The control box of a lifting beam stands on a steel shelf whose last 280 mm overhang. An alarm siren belongs at the same end. One part is to prop the shelf and hold the siren.

- Datum: the top line of the 267 mm tank below. The part stands there, fixed for good.
- The shelf is 5 mm thick, with its underside 49.5 mm above the datum. Its end edge meets the part's back face and is joined to it.
- The siren is 120 mm across, with its centre 71.5 mm above the datum, and faces away from the shelf. Two M6 × 16 screws, one 42 mm above its centre and one 42 mm below, go in from its front through a 6 mm base.
- No nuts: the control box stands only 10 mm behind the part.
- Load: 10 kg on the shelf, 0.45 kg of siren, jolts from the crane.
- Each year: 20.

A single upright plate does both jobs: its foot stands on the tank, the shelf's end is welded to its back, and the siren is screwed to its front.

I cut it by laser from 10 mm S235. The screws set that thickness: 16 mm less the siren's 6 mm base leaves 10 mm, so they fill the thread and end flush. The two M6 holes are tapped right through, 29.5 and 113.5 mm above the tank.

The plate is 130 mm high, which leaves 16.5 mm above the upper screw. At 36 mm wide it is almost hidden behind the siren. Across that width the tank drops by only 1.2 mm, so the foot is cut straight and the weld fills the gap. The top corners are rounded to 8 mm.

The model, in CadQuery:

```python
"""Shelf post, drawn lying on its back: Y is up from the tank's top line, Z runs from the shelf's end toward the siren. SIREN_Z counts from the tank's axis."""

import cadquery as cq

M6 = 6


def span(size):
    return (-size / 2, size / 2)


TANK_D = 267
TANK_R = TANK_D / 2
PLATE = 10
SIREN_Z = 205
SIREN_PITCH = 84
SIREN_POST = (36, 130, PLATE)
SIREN_POST_HOLES = [(0, SIREN_Z - TANK_R + z) for z in span(SIREN_PITCH)]

width, height, thickness = SIREN_POST
piece = (
    cq.Workplane("XY")
    .box(width, height, thickness, centered=(True, False, False))
    .edges("|Z and >Y")
    .fillet(8)
    .faces(">Z")
    .workplane(origin=(0, 0, 0))
    .pushPoints(SIREN_POST_HOLES)
    .hole(M6)
)

result = piece
```
